A crutch's handgrip ends in a small radio button. This is its lower shell, and it also holds the cell.

- Datum: grip axis and the end face of the grip's core; outward is positive.
- Core: bore 17 mm wide and 56 mm deep. An M3 set screw from below, 3 mm in from the end, reaches to 5.8 mm from the axis.
- Cell: 11 × 46 mm, standing on the bore's floor. It has a lead at each end, and a small plug that must pass through.
- Circuit board: 30 × 26 × 1.6 mm, underside 4 mm above the axis, middle 18 mm out. Its two 2.4 mm holes lie 7.5 mm out, 9 mm to each side.
- Lid: 36 × 32 mm, closes 11 mm above the axis, and is held through the board's holes.
- Thumb pressure, and knocks when the crutch falls.
- 120 a year.

The bore in the grip is the best place for a 46 mm cell, so the shell grows a hollow stem that fills it. Head and stem are printed as one piece in PA12 powder; a mould with that deep core wouldn't pay.

The stem is 16.7 mm across and 55 mm long, and stops 1 mm short of the bore's floor. A 12 mm chamber takes the cell with 1 mm of play. It ends 9 mm inside the core's end. From there on only a 7 mm passage for plug and leads goes through, with a groove beside it for the far pole's lead. The set screw therefore meets solid material, in a hole of its own, and can't reach the cell.

The head has 2 mm walls and 6 mm rounding, which suits a hand and a fall. Two posts carry the board. Deep counterbores from below sink the screws' heads inside them.

The model, in CadQuery:

```python
"""Remote housing. Its stem holds the cell and slides into the grip's core.

X points outward along the grip's axis and Z up. The origin is the head's middle, 18 mm outward of the core's end face.
"""

import math
import cadquery as cq

LEAD_IN = 0.4
SLIDE_PLAY = 0.3
GRIP_CORE_D = 22
GRIP_BORE = 17
GRIP_XS = (22, 114)
GRIP_BORE_X = 58
REMOTE, REMOTE_SPLIT, REMOTE_WALL = (36, 32, 34), 11, 2
REMOTE_BOARD_Z = 4
REMOTE_SCREWS = [(-10.5, -9), (-10.5, 9)]
REMOTE_CELL = (11, 46)
CELL_PLAY, CELL_GROOVE, CELL_LEAD_R, CELL_LEAD_ANGLE = 1, 2, 6.2, -55  # a groove takes the far pole's lead
SET_SCREW, SET_SCREW_X, SET_SCREW_TOP = (3, 5), GRIP_XS[1] - 3, GRIP_CORE_D / 2 - 0.2  # holds the remote from below


def polar(r, angle):
    return r * math.cos(math.radians(angle)), r * math.sin(math.radians(angle))


def posts(spots, d, z0, z1, plane="XY"):
    return cq.Workplane(plane).workplane(offset=z0).pushPoints(spots).circle(d / 2).extrude(z1 - z0)


AXIS = [(0, 0)]
CELL_FOOT = GRIP_BORE_X - GRIP_XS[1] - REMOTE[0] / 2  # the grip's floor, from the remote's middle


def remote_head():
    room = cq.Workplane("XY").box(*[size - 2 * REMOTE_WALL for size in REMOTE]).edges().fillet(6 - REMOTE_WALL)
    return cq.Workplane("XY").box(*REMOTE).edges().fillet(6).cut(room)


back, floor = -REMOTE[0] / 2, -REMOTE[2] / 2
end = CELL_FOOT + 1

above = cq.Workplane("XY").workplane(offset=REMOTE_SPLIT).rect(2 * REMOTE[0], 2 * REMOTE[1]).extrude(REMOTE[2])
stem = posts(AXIS, GRIP_BORE - SLIDE_PLAY, end, back + 1, "YZ").faces("<X").chamfer(LEAD_IN)

# way for the leads and their plug
way = back + REMOTE_WALL - end
leads = (
    cq.Workplane("YZ", origin=(end, 0, 0))
    .circle(3.5)
    .extrude(way)
    .pushPoints([polar(CELL_LEAD_R / 2, CELL_LEAD_ANGLE)])
    .slot2D(CELL_LEAD_R + CELL_GROOVE, CELL_GROOVE, CELL_LEAD_ANGLE)
    .extrude(way)
)

housing = (
    remote_head()
    .cut(above)
    .union(stem)
    .cut(posts(AXIS, REMOTE_CELL[0] + CELL_PLAY, end, CELL_FOOT + REMOTE_CELL[1] + CELL_PLAY, "YZ"))
    .cut(leads)
    .cut(posts([(back - GRIP_XS[1] + SET_SCREW_X, 0)], SET_SCREW[0] + 0.2, floor, SET_SCREW[1] - SET_SCREW_TOP))
    .union(posts(REMOTE_SCREWS, 7.5, floor + 1, REMOTE_BOARD_Z))
    .cut(posts(REMOTE_SCREWS, 2.5, floor, REMOTE_BOARD_Z))
    .cut(posts(REMOTE_SCREWS, 5, floor, REMOTE_BOARD_Z - 2))
)

result = housing
```
